A survey aircraft's tailplane, 990 mm across, needs a skin over its plywood ribs, foam formers and rear web. The formers and ribs stand at most 75 mm apart, except over the servo. From the nose and the flat underside, the outside must be 33 mm high at 66 mm and 22 mm at 181 mm, where the skin ends ahead of the elevator; the nose's radius is 11 mm.

Two M6 bolts pass down the centre, 70 and 150 mm aft, with 10 mm heads sunk inside. Servo leads enter from below 110 mm aft, 20 mm each side of the centre. The elevator's servo sits 105 mm aft and 121.5 mm to port, and comes out downwards through an opening 52 × 61 mm with a screw at each side. The servo can twist the tail with 2 N m. It must keep out rain; 50 are needed a year.

The skin gives the tail its shape and, with the rear web, its stiffness in twist. A single sheet from the lower rear edge round the nose to the upper one has no seam at the front.

It is 0.6 mm birch plywood. Round the 11 mm nose its faces strain by 0.3 / 10.7 = 2.8%, which calls for steam; 1 mm plywood would need 4.8%. Closed by the web, the section encloses about 4,700 mm², so 2 N m puts only 0.35 MPa of shear in the sheet. The servo's opening takes 61 mm out of the 176 mm of underside ahead of the web, so the strips beside it carry about 0.35 × 176 / 115 = 0.54 MPa, which is still little for birch plywood. The close ribs and formers keep so thin a skin to its curve.

The flat blank is 990 × 376 mm. The laser cuts the servo opening, its screw holes, the 6.6 mm bolt holes and two 12 mm holes for the leads. The 12.5 mm wells for the bolt heads are drilled in the top after forming. Paint seals the wood against rain, but not the two wells: left open to the sky, they would let water run down past the bolts. So a 25 mm disc of weatherproof tape covers each well once its bolt is tight. It laps the painted skin by 6 mm all round, and a new one goes on whenever the bolt has been out.

The model, in FreeCAD:

```python
"""Tail skin."""

import math

import FreeCAD as App
import Part
from FreeCAD import Vector

SIDES = (1, -1)  # port, starboard


def sin(a):
    return math.sin(math.radians(a))


def cos(a):
    return math.cos(math.radians(a))


SKIN, RIB_T = 0.6, 3
TAIL_FOIL = (181, ((100, 4), (11, 141), (40, 20), (180, 21)))  # the nose is as tight as the ply bends
ARC_GAP = 1
SHROUD = 7
TAIL_HINGE = TAIL_FOIL[0] + SHROUD
BOLT_WELL = 12.5  # a 25 mm disc of tape keeps the rain out of each
TAIL_HALF = 495
TAIL_RIBS = (60, 270, TAIL_HALF - RIB_T / 2)
TAIL_BOLT_Y = (70, 150)
LINK = 83
BAY_X = (-44, 8)
BAY_Y = (-40.5, 20.5)
BAY_FRAME = 60
BAY_SCREWS = ((-51, -10), (15, -10))
ELEVATOR_X = TAIL_RIBS[0] + RIB_T / 2 + BAY_FRAME


def discs(d, points):
    return [Part.makeCylinder(d / 2, SKIN, Vector(x, y, 0)) for x, y in points]


def window(u, v, r):
    box = Part.makeBox(u[1] - u[0], v[1] - v[0], SKIN, Vector(u[0], v[0], 0))
    return box.makeFillet(r, [e for e in box.Edges if e.BoundBox.ZLength > SKIN / 2])


def foil_runs(foil):
    """Lengths of the flat underside and of the straight rear of the top."""
    edge, arcs = foil
    (lower, turn), (nose, _) = arcs[:2]
    first = edge - lower * sin(turn) - ARC_GAP * cos(turn) - nose * (1 - sin(turn))
    y, heading = edge - first, 180
    for k, (r, turn) in enumerate(arcs):
        y += ARC_GAP * cos(heading) * (k > 0) + r * (sin(heading) - sin(heading - turn))
        heading -= turn
    return first, (edge - y) / cos(heading)


def contour(start, first, arcs, last, inset):
    """From the underside's rear edge forward, round the nose and back along the top."""
    rear = Vector(0, start, inset)
    p, heading = Vector(0, start - first, inset), 180
    edges = [Part.makeLine(rear, p)]
    for k, (r, turn) in enumerate(arcs):
        radius = r - inset
        centre = p + Vector(0, sin(heading), -cos(heading)) * radius
        middle = centre - Vector(0, sin(heading - turn / 2), -cos(heading - turn / 2)) * radius
        heading -= turn
        end = centre - Vector(0, sin(heading), -cos(heading)) * radius
        edges.append(Part.Arc(p, middle, end).toShape())
        p = end + Vector(0, cos(heading), sin(heading)) * (ARC_GAP if k < len(arcs) - 1 else last)
        edges.append(Part.makeLine(end, p))
    return edges, rear, p


def skin_face(*shape):
    (outer, a, b), (inner, c, d) = contour(*shape, 0), contour(*shape, SKIN)
    return Part.Face(Part.Wire([*outer, Part.makeLine(b, d), *reversed(inner), Part.makeLine(c, a)]))


def foil_skin(foil):
    first, last = foil_runs(foil)
    return skin_face(foil[0], first, foil[1], last)


def bay_opening(x, y):
    opening = window((x + BAY_X[0], x + BAY_X[1]), (y + BAY_Y[0], y + BAY_Y[1]), 1)
    return [opening, *discs(3.3, [(x + u, y + v) for u, v in BAY_SCREWS])]


def tail_skin_holes():
    holes = bay_opening(ELEVATOR_X, TAIL_HINGE - LINK)
    holes += discs(6.6, [(0, y) for y in TAIL_BOLT_Y])
    holes += discs(12, [(s * 20, 110) for s in SIDES])
    return holes


skin = foil_skin(TAIL_FOIL).translated(Vector(-TAIL_HALF, 0, 0)).extrude(Vector(2 * TAIL_HALF, 0, 0))
for hole in tail_skin_holes():
    skin = skin.cut(hole)
for y in TAIL_BOLT_Y:
    skin = skin.cut(Part.makeCylinder(BOLT_WELL / 2, 60 - 15, Vector(0, y, 15)))

result = skin
Part.show(result)
```
